The flange carries a 50 mm bore pallet stopper in its track and brings in the air. Datum: the cylinder axis and the top of the housing below (68 x 64). The housing brings four M5 screws on 51 x 52, 4 mm dowels at (29, 16) and (-29, -19), and an air duct at (27, -17.5) to the lower chamber. A 55 mm tube enters 4.5 mm. The track plate lies at +12, with four M8 screws on 93 x 55. Above, a guide cover seats at +25 with a 40 mm spigot down to +11.5 and six M6 screws on a 53 circle, at 0, 45, 135, 180, 225 and 315 degrees; a rod seal 40 x 4 fits under the spigot, round a 32 mm rod. The cover is 69.5 round and 53.5 across, with a 16 mm tab out to x = -39, and its underside is 6 mm higher beyond y = -22.9. G1/8 port pairs, 16 apart, are needed on one long side and one end. A 6,200 N blow acts lengthwise at +79. Air is 10 bar, 15 at proof. Room is 130 x 85 mm. 1,500 a year.

The blow tilts the flange on the track with 6,200 x 67 = 415 N m, about 2 kN on each far M8 screw. The plate is 20 thick, with 14.5 left under the screw heads.

Wells, rims and port pads would waste much of a billet, so it is cast in A356 in a gravity die, with draft and 1.5 mm of stock on machined faces. It is then milled from four sides and painted.

A 12 mm skirt passes through the track to the housing. Between the tube's seat and the seal's pocket a 3 mm roof remains. The seal pocket is open from above, so the seal can be changed in place. From each port pair one drilling leads through the roof and the other to the duct. They are 3.3 mm, but for one 4 mm gallery through which crossings are deburred. A bench in the well leaves 3 mm of metal behind the side ports.

CAD program (CadQuery, mm):

```python
"""Flange 50."""

import cadquery as cq
from math import cos, radians, sin, tan

lead = 0.5  # lead-in chamfer
edge = 0.3  # broken edge
ramp = 0.4  # radial rise of the 30 degree lead-in that a seal passes
draft_out, draft_in, cast_stock = 1.5, 2, 1.5  # gravity die castings: draft in degrees, and stock on machined faces
cast_edge, cast_corner = 0.6, 1.5
point_angle = 140
face_cord, face_seat_depth = 1, 0.75  # O-rings where a passage crosses a joint
pad_t = 2.5
pad_sink = 1
pad_proud = pad_t - pad_sink
rod_room = 0.4  # play of the flange's bore over the rod
coarse = {3: 0.5, 4: 0.7, 5: 0.8, 6: 1, 8: 1.25, 10: 1.5}
clearance = {3: 3.4, 4: 4.5, 5: 5.5, 6: 6.6, 8: 9, 10: 11}
pipe_d, pipe_pitch, pipe_core = 9.73, 0.907, 8.8
pipe_depth, pipe_hole = 9.3, 10.8  # 7.4 of full thread behind the tap's lead of two turns
air_wall = 3  # casting between a port and the open air
port_pitch = 16
valve_screw = (16, 6)  # two M3 for a valve block, diagonal about each pair of ports
field_w, field_h, field_depth, field_at = 4, 4.5, 0.3, (17, 5.5)  # sunk fields on the other diagonal
UP, DOWN = cq.Vector(0, 0, 1), cq.Vector(0, 0, -1)
LEFT = cq.Vector(-1, 0, 0)
BACK = cq.Vector(0, 1, 0)


class S50:
    """Sizes of the stopper cylinder. Names that end in _z are heights above the housing's foot, 93 below this program's z = 0."""

    stroke = 30
    rod = 32
    floor_z = 22.5  # floor of the lower chamber
    piston_h = 17
    spacer_h = 25
    gland = (40, 4)  # rod seal groove: diameter, width
    gland_z = 100.5
    roof_z = floor_z + 2 * pad_proud + spacer_h + piston_h + stroke


def turned(points):
    """A turned piece, from (diameter, height) corners."""
    return cq.Workplane("XZ").polyline([(d / 2, z) for d, z in points]).close().revolve(360, (0, 0, 0), (0, 1, 0))


def drilled(at, way, d, depth, thread=None, flat=False):
    """The room of a hole from `at` along `way`; depth is that of the full diameter. thread: major diameter, pitch, depth."""
    tip = 0 if flat else d / 2 / tan(radians(point_angle / 2))
    mouth = [(thread[0], 0), (thread[0], thread[2]), (d, thread[2])] if thread else [(d, 0)]
    room = turned([(0, 0), *mouth, (d, depth), (0, depth + tip)])
    return room.val().moved(cq.Location(cq.Plane(origin=at, normal=way)))


def tapped(at, way, m, length, depth=None, flat=False):
    pitch = coarse[m]
    return drilled(at, way, round(m - pitch, 1), depth or length + 3 * pitch, (m, pitch, length), flat)


def counterbored(at, way, m, through, seat):
    return [drilled(at, way, *seat, flat=True), drilled(at, way, clearance[m], through + lead)]


def dowel_hole(at, way, d, depth):
    return [drilled(at, way, round(d) - 0.2, depth + 1.5), drilled(at, way, d, depth, flat=True)]


def port_pair(middle, way):
    """Two ports side by side with the two screw holes of a valve block."""
    across = way.cross(UP)
    ports = [drilled(middle + across * (k * port_pitch / 2), way, pipe_core, pipe_hole, (pipe_d, pipe_pitch, pipe_depth), flat=True) for k in (-1, 1)]
    return ports + [tapped(middle + (across * valve_screw[0] + UP * valve_screw[1]) * k, way, 3, 4.5, 5.5) for k in (-1, 1)]


def field_places(middle, way):
    across = way.cross(UP)
    return [cq.Plane(middle + (across * field_at[0] - UP * field_at[1]) * k, across, way * -1) for k in (-1, 1)]


def corners(x, y):
    return [(x / 2, y / 2), (-x / 2, y / 2), (-x / 2, -y / 2), (x / 2, -y / 2)]


def polar(r, degrees):
    return r * cos(radians(degrees)), r * sin(radians(degrees))


housing_l, housing_w, housing_h, housing_corner = 68, 64, 93, 5.5
tube_d = 55
housing_screw = (5, 90)
housing_screw_places = corners(51, 52)
dowel, dowel_sunk, dowel_fit, dowel_places = (4, 10), 6, 0.03, [(29, 16), (-29, -19)]  # unlike, so that the housing goes on one way only
riser_x = 27
riser_y = -17.5
riser_ring = 4.5
flange50_l, flange50_w, flange50_h, skirt_h, flange50_r = 112, 73.5, 20, 12, (2.5, 5.5)
flange50_top = skirt_h + flange50_h
mount50_pitch, mount50_seat = (93, 55), (14.5, 5.5)
rim_h, rim_half = 6, [(35, -26), (27, -34), (-28, -34), (-35.5, -26), (-39, -25.5)]
bridge_h, bridge_x, bridge_w, bridge_slope = 2, (-38, -20), 48, 30  # raised part of the rim, on both sides of the cover's tab
fork_w, fork_x = 34, -39.5  # the open end of the flange
well_depth, well_d, well_w, land_h, land_d, land_w = 7.5, 72, 56, 0.5, 66, 50  # the guide cover stands on a machined land
well_end_half = [(0, -28), (27, -28), (32, -23), (36.5, -23), (38.5, -19), (42.5, -16)]
shelf_depth, shelf_half = 2, [(10, -30.5), (25.5, -30.5), (32.5, -23.5), (37, -23.5), (39, -19.5), (43, -17), (51, -17)]
shelf_block, shelf_block_at = (9, 8, 1.2), (48, 15.5)  # over the upper valve screw
stud_x, stud_d = 48.5, 10
rim_hole_at, rim_hole = (-27.5, -28.5), (2, 4)  # pin hole in the rim
pad50_w, pad50_h, pad50_proud, front_ports_x = 43, 19, 0.25, 19
ports50_front = cq.Vector(front_ports_x, -flange50_w / 2 - pad50_proud, skirt_h + flange50_h / 2)
ports50_end = cq.Vector(flange50_l / 2 + pad50_proud, 0, ports50_front.z)
bench_x, bench_y = (3, 38), ports50_front.y + pipe_hole + air_wall  # a bench in the well backs the front ports
bench_cut_x, bench_cut_d = (-22.5, 30), 8  # its flank is milled with the land
gallery_d, gallery_h, drop_d = 3.3, 19.7, 3.3
main_gallery_d = 4  # the riser and an end gallery open into it, and are deburred through it from the front port
drops = [(front_ports_x - port_pitch / 2, -22), (23.5, port_pitch / 2)]  # into the upper chamber
guide_tab_w = 16
guide_circle = 53
guide_angles = (0, 45, 135, 180, 225, 315)
land_top = flange50_top - well_depth + land_h
guide_spigot_d = S50.gland[0]
flange50_roof = S50.roof_z - housing_h
guide_places = [polar(guide_circle / 2, a) for a in guide_angles]
flange50_holes = [
    *[h for x, y in corners(*mount50_pitch) for h in counterbored((x, y, flange50_top), DOWN, 8, flange50_h, mount50_seat)],
    *[tapped((x, y, land_top), DOWN, 6, 14, 16) for x, y in guide_places],
    tapped((stud_x, 0, flange50_top), DOWN, 4, 4, 5.2),
    drilled((*rim_hole_at, flange50_top + rim_h), DOWN, *rim_hole),
    *port_pair(ports50_front, BACK),
    *port_pair(ports50_end, LEFT),
    drilled((drops[0][0], ports50_front.y, gallery_h), BACK, gallery_d, drops[0][1] - ports50_front.y + 1),
    drilled((ports50_end.x, drops[1][1], gallery_h), LEFT, gallery_d, ports50_end.x - drops[1][0] + 1),
    drilled((riser_x, ports50_front.y, gallery_h), BACK, main_gallery_d, -port_pitch / 2 - ports50_front.y + 1),
    drilled((ports50_end.x, -port_pitch / 2, gallery_h), LEFT, gallery_d, ports50_end.x - riser_x + 1),
    *[drilled((x, y, flange50_roof), UP, drop_d, gallery_h + lead - flange50_roof) for x, y in drops],
    drilled((riser_x, riser_y, 0), UP, drop_d, gallery_h + lead),
    drilled((riser_x, riser_y, 0), UP, riser_ring + 2 * face_cord, face_seat_depth, flat=True),
    *[tapped((x, y, 0), UP, housing_screw[0], 11.5, 13) for x, y in housing_screw_places],
    *[h for x, y in dowel_places for h in dowel_hole((x, y, 0), UP, dowel[0] + dowel_fit, dowel[1] - dowel_sunk + 1)],
]


def both_sides(half):
    """The closed outline whose lower half is given."""
    return half + [(x, -y) for x, y in reversed(half)] + half[:1]


def rounded(w, h, r, at=(0, 0)):
    return cq.Sketch().push([at]).rect(w, h).reset().vertices().fillet(r).reset()


def fields(middle, way):
    outline = rounded(field_w, field_h, 0.5)  # round corners
    return [cq.Workplane(place).placeSketch(outline).extrude(-field_depth).val() for place in field_places(middle, way)]


def housing_outline():
    return (
        cq.Sketch()
        .rect(housing_l, housing_w)
        .vertices()
        .chamfer(housing_corner)
        .reset()
        .vertices()
        .fillet(1.5)
        .reset()
    )


def land_outline():
    return (
        cq.Sketch()
        .circle(land_d / 2)
        .push([(0, (land_w / 2 + bench_y) / 2)])
        .rect(2 * land_d, land_w / 2 - bench_y, mode="i")
        .reset()
        .vertices(">Y or <Y")
        .fillet(6)
        .reset()
    )


def pocket(outline, top, depth, draft):
    """The room of a core that narrows downward from its outline at the height `top`."""
    mouth = outline.val().Wires()[0]
    foot = mouth.offset2D(-depth * tan(radians(draft)), "intersection")[0]
    wires = [mouth.moved(cq.Location((0, 0, top))), foot.moved(cq.Location((0, 0, top - depth)))]
    return cq.Workplane(obj=cq.Solid.makeLoft(wires))


def flange_50_casting():
    """The flange above its skirt as its die forms it, with stock on the underside, the port pads, the land and the bench."""
    crown_h = rim_h + bridge_h
    underside, crown = skirt_h - cast_stock, flange50_top + crown_h
    plate = (
        cq.Sketch()
        .rect(flange50_l, flange50_w)
        .vertices("<X")
        .fillet(flange50_r[0])
        .reset()
        .vertices(">X")
        .fillet(flange50_r[1])
        .reset()
    )
    piece = (
        cq.Workplane(origin=(0, 0, underside))
        .placeSketch(plate)
        .extrude(flange50_h + cast_stock, taper=draft_out)
        .faces(">Z")
        .edges()
        .fillet(cast_edge)
    )

    # port pads
    front_pad = (
        cq.Workplane(origin=(ports50_front.x, ports50_front.y - cast_stock + 3 / 2, underside))
        .rect(pad50_w, 3)
        .extrude(pad50_h + cast_stock, taper=draft_out)
    )
    end_pad = (
        cq.Workplane(origin=(ports50_end.x + cast_stock - 3 / 2, 0, underside))
        .rect(3, pad50_w)
        .extrude(pad50_h + cast_stock, taper=draft_out)
    )
    piece = piece.union(front_pad).union(end_pad)

    rim = cq.Sketch().polygon(both_sides(rim_half)[::-1]).vertices().fillet(cast_corner).reset()
    piece = piece.union(cq.Workplane(origin=(0, 0, flange50_top)).placeSketch(rim).extrude(rim_h, taper=draft_in))
    piece = piece.faces(">Z").edges().fillet(cast_edge)

    bridge_top_w = bridge_w - 2 * bridge_h / tan(radians(bridge_slope))
    bridge = (
        cq.Workplane("YZ", origin=(bridge_x[0], 0, flange50_top + rim_h))
        .polyline([(-bridge_w / 2, 0), (bridge_w / 2, 0), (bridge_top_w / 2, bridge_h), (-bridge_top_w / 2, bridge_h)])
        .close()
        .extrude(bridge_x[1] - bridge_x[0])
    )
    piece = piece.union(bridge)

    # shallow pocket over the end ports
    outline = cq.Sketch().polygon(both_sides(shelf_half)).vertices().fillet(cast_corner + 0.5).reset()
    shelf = pocket(outline, crown, crown_h + shelf_depth, draft_in).faces("<Z").edges().fillet(1)
    piece = piece.cut(shelf)

    # for the guide cover, open toward the fork
    outline = (
        cq.Sketch()
        .circle(well_d / 2)
        .rect(2 * well_d, well_w, mode="i")
        .polygon(both_sides(well_end_half))
        .push([(-flange50_l / 4, 0)])
        .rect(flange50_l / 2, guide_tab_w + 3)
        .reset()
        .clean()
        .vertices()
        .fillet(cast_corner + 1)
        .reset()
    )
    well = pocket(outline, crown, crown_h + well_depth, draft_in).faces("<Z").edges().fillet(cast_corner)
    piece = piece.cut(well)

    # fork
    outline = rounded(flange50_l / 2, fork_w, cast_corner, (fork_x - flange50_l / 4, 0))
    piece = piece.cut(pocket(outline, crown, crown_h + flange50_h + cast_stock, draft_out))

    floor = flange50_top - well_depth
    # tapped stud for accessories
    stud = cq.Workplane(origin=(stud_x, 0, floor)).circle(stud_d / 2).extrude(well_depth, taper=draft_in)
    block = (
        cq.Workplane(origin=(*shelf_block_at, flange50_top - shelf_depth))
        .placeSketch(rounded(*shelf_block[:2], 1))
        .extrude(shelf_block[2], taper=draft_in)
    )
    bench = (
        cq.Workplane(origin=(sum(bench_x) / 2, bench_y + cast_stock - pipe_hole / 2, floor))
        .placeSketch(rounded(bench_x[1] - bench_x[0], pipe_hole, cast_corner))
        .extrude(well_depth - shelf_depth, taper=draft_in)
    )
    land = cq.Workplane(origin=(0, 0, floor)).placeSketch(land_outline()).extrude(land_h + cast_stock, taper=draft_in)
    return piece.union(stud).union(block).union(bench).union(land)


rise = ramp / tan(radians(30))
tube_seat = [(0, 0), (tube_d + 2 * ramp, 0), (tube_d, rise), (tube_d, flange50_roof)]
free, floor = S50.rod + rod_room, S50.gland_z - housing_h
rod_bore = [(free + 2 * edge, flange50_roof), (free, flange50_roof + edge), (free, floor)]
seal_seat = [(guide_spigot_d, floor), (guide_spigot_d, land_top - rise), (guide_spigot_d + 2 * ramp, land_top)]

# mounting face and port pads
machined = cq.Workplane(origin=(-flange50_l, ports50_front.y, skirt_h)).box(
    flange50_l + ports50_end.x, 2 * flange50_w, flange50_top, centered=False
)
# the skirt flush with the housing
skirt = cq.Workplane().placeSketch(housing_outline()).extrude(skirt_h).faces("<Z").edges().chamfer(edge)
piece = flange_50_casting().intersect(machined).union(skirt)

# land, and the bench's flank
bench_flank = (
    cq.Workplane(origin=(sum(bench_cut_x) / 2, bench_y + bench_cut_d / 2, land_top))
    .slot2D(bench_cut_x[1] - bench_cut_x[0] + bench_cut_d, bench_cut_d)
    .extrude(well_depth)
)
milled = cq.Workplane(origin=(0, 0, land_top)).placeSketch(land_outline()).extrude(well_depth).union(bench_flank)
piece = piece.cut(milled)

piece = piece.cut(turned([*tube_seat, *rod_bore, *seal_seat, (0, land_top)]))
body = piece.val().cut(*flange50_holes)
body = body.cut(*fields(ports50_front, BACK), *fields(ports50_end, LEFT))

result = cq.Workplane(obj=body.clean())
```
